Design the ledge under the all-round scanner slot of a 1,050 x 700 mm robot with 44 mm corner cuts; 300 a year. Datum: the robot's middle and the ledge's underside.

- A tub, 268 x 864 mm outside, passes up through it.
- Drive units rise through it out to 246 mm each side, from 70 mm ahead to 375 mm behind.
- Each drive wheel, 200 mm across, has its axle 65 mm below and its inner face 270 mm out. It must slide off sideways.
- Side covers sit against faces 348 mm out. Their M6 screws are 14 mm below, at 120, 330, 405 and 455 mm ahead and behind.
- Rail legs, 8 mm thick, pass through 263 mm out, from 115 to 205 mm ahead.
- Rubber buffers strike from below with 3 kN, 263 mm out, at 328 mm ahead and at 160 and 358 mm behind, under other rail legs that stand on top.
- End panels, 318 mm wide with faces 510 mm from the middle, each need two M4 screws 143 mm out, 495 mm along.

The ledge ties tub, rails and covers together, so I make it one sheet: 3 mm S355, laser-cut and bent. The buffers strike under rail legs, which back the sheet, so it needn't be thicker.

Its long edges turn down into flanges whose outer faces lie 348 mm out. They carry eight clinch-nut holes a side for the cover screws. The inside bend radius is 6 mm, as this steel wants wide bends.

At ledge height, a wheel is 2 × √(100² − 65²) = 152 mm long. The notch is 196 mm long and open outward, so the sheet clears the wheel by 22 mm at each end. The flanges stop at the notch too, but they reach 25 mm below the ledge, where the wheel is 2 × √(100² − 40²) = 183 mm long. So it slides out between them with only 6 mm to spare at each end. Between notch and drive opening, a strip only 21 mm wide remains.

The tub and rail openings have 0.2 mm of play a side, so the sheet locates those plates for welding. A notch at each end clears the panel, and two 80 x 210 mm openings save weight.

The part in CadQuery (millimetres):

```python
"""Slot floor. The ledge under the scanner slot. Its flanges carry the skirts."""

import math
import cadquery as cq

LENGTH = 1050
WIDTH = 700
SHEET = 2  # covers and liners; their flanges have an inside radius of one thickness
WING_SCREWS, SIDE_SCREWS = (405, 455), (-330, -120, 120, 330)  # along y
SKIRT_SCREW_Z = 151
COVER_PLAY = 1.2
RECESS_W = 314
RECESS_D = 15
LEDGE_SCREWS = [(x, 30) for x in (-143, 143)]
CORE_Y = 440
RAIL_X = 263
PLATE = 4
FLOOR_T = 3
CORE_T = 6
RAIL_T = 8
SLOT_PLAY = 0.2
SLOT_FLOOR_Z = 165
TUB_X = 130
WALL_X, WALL_Y = TUB_X + PLATE, CORE_Y - SHEET - CORE_T
FLANGE_X, FLANGE_Y, FLOOR_Y, FLOOR_CORNER = WIDTH / 2 - SHEET, 470, 520, 35
FLANGE_LEG = 19
LEDGE_R = 2 * FLOOR_T
WELL_X, WELL_YS, WHEEL_NOTCH = 246, (-70, 375), 98  # the slot floor is open over each drive, and outward so that its wheel slides off
ARCH_X = (RAIL_X + RAIL_T / 2, 318)
PIVOT_Y = -160
RAIL_LEGS = {"pivot": (PIVOT_Y - 45, PIVOT_Y + 45)}
CLINCH = {3: 4.2, 4: 5.4, 5: 6.4, 6: 8.7}  # holes for self-clinching nuts
SIDES = (1, -1)  # right, left


def opposite(spots):
    """The spots, and the same after half a turn of the body."""
    return [*spots, *[(-x, -y) for x, y in spots]]


def cover_screws():
    return [*SIDE_SCREWS, *WING_SCREWS, *[-y for y in WING_SCREWS]]


def rounded_openings(spots, width, height, r):
    """Cutters for openings with rounded corners in the floor."""
    return cq.Workplane("XY").pushPoints(spots).rect(width, height).extrude(FLOOR_T).edges("|Z").fillet(r)


edge = FLANGE_X - FLOOR_T - LEDGE_R
leg_start, leg_end = (RAIL_LEGS["pivot"])

floor = (
    cq.Workplane("XY")
    .box(2 * edge, 2 * FLOOR_Y, FLOOR_T, centered=(True, True, False))
    .edges("|Z")
    .chamfer(FLOOR_CORNER)
)
floor = floor.cut(
    cq.Workplane("XY").rect(2 * (WALL_X + SLOT_PLAY), 2 * (WALL_Y + SLOT_PLAY)).extrude(FLOOR_T)
)
floor = floor.cut(rounded_openings([(0, sum(WELL_YS) / 2)], 2 * WELL_X, WELL_YS[1] - WELL_YS[0], 8))
floor = floor.cut(
    rounded_openings([(side * FLANGE_X, 0) for side in SIDES], 2 * (FLANGE_X - ARCH_X[0]), 2 * WHEEL_NOTCH, 8)
)
# room for the centre panels
floor = floor.cut(
    rounded_openings([(0, -LENGTH / 2), (0, LENGTH / 2)], RECESS_W + 12, 2 * (RECESS_D + 5), 3)
)
# lightening
floor = floor.cut(rounded_openings([(side * 195, -215) for side in SIDES], 80, 210, 20))
# slots for the pivot legs of both side rails
floor = floor.cut(
    cq.Workplane("XY")
    .pushPoints([(side * RAIL_X, (leg_start + leg_end) / 2) for side in SIDES])
    .rect(RAIL_T + 2 * SLOT_PLAY, leg_end - leg_start + 2 * SLOT_PLAY)
    .extrude(FLOOR_T)
)
floor = floor.cut(
    cq.Workplane("XY")
    .pushPoints(opposite([(x, y - LENGTH / 2) for x, y in LEDGE_SCREWS]))
    .circle((4 + COVER_PLAY) / 2)
    .extrude(FLOOR_T)
)

# edge flanges, folded down on both sides of each wheel notch
outer_r = LEDGE_R + FLOOR_T
mid = math.sqrt(0.5)
for side in SIDES:
    for y in (FLANGE_Y, -WHEEL_NOTCH):
        flange = (
            cq.Workplane("XZ", origin=(0, y, 0))
            .moveTo(side * edge, FLOOR_T)
            .threePointArc(
                (side * (edge + outer_r * mid), outer_r * mid - LEDGE_R),
                (side * FLANGE_X, -LEDGE_R),
            )
            .lineTo(side * FLANGE_X, -LEDGE_R - FLANGE_LEG)
            .lineTo(side * (FLANGE_X - FLOOR_T), -LEDGE_R - FLANGE_LEG)
            .lineTo(side * (FLANGE_X - FLOOR_T), -LEDGE_R)
            .threePointArc(
                (side * (edge + LEDGE_R * mid), LEDGE_R * mid - LEDGE_R),
                (side * edge, 0),
            )
            .close()
            .extrude(FLANGE_Y - WHEEL_NOTCH)
        )
        floor = floor.union(flange)

# skirt screws, through the flanges of both sides
floor = floor.cut(
    cq.Workplane("YZ")
    .pushPoints([(y, SKIRT_SCREW_Z - SLOT_FLOOR_Z) for y in cover_screws()])
    .circle(CLINCH[6] / 2)
    .extrude(FLANGE_X + FLOOR_T, both=True)
)

result = floor
```
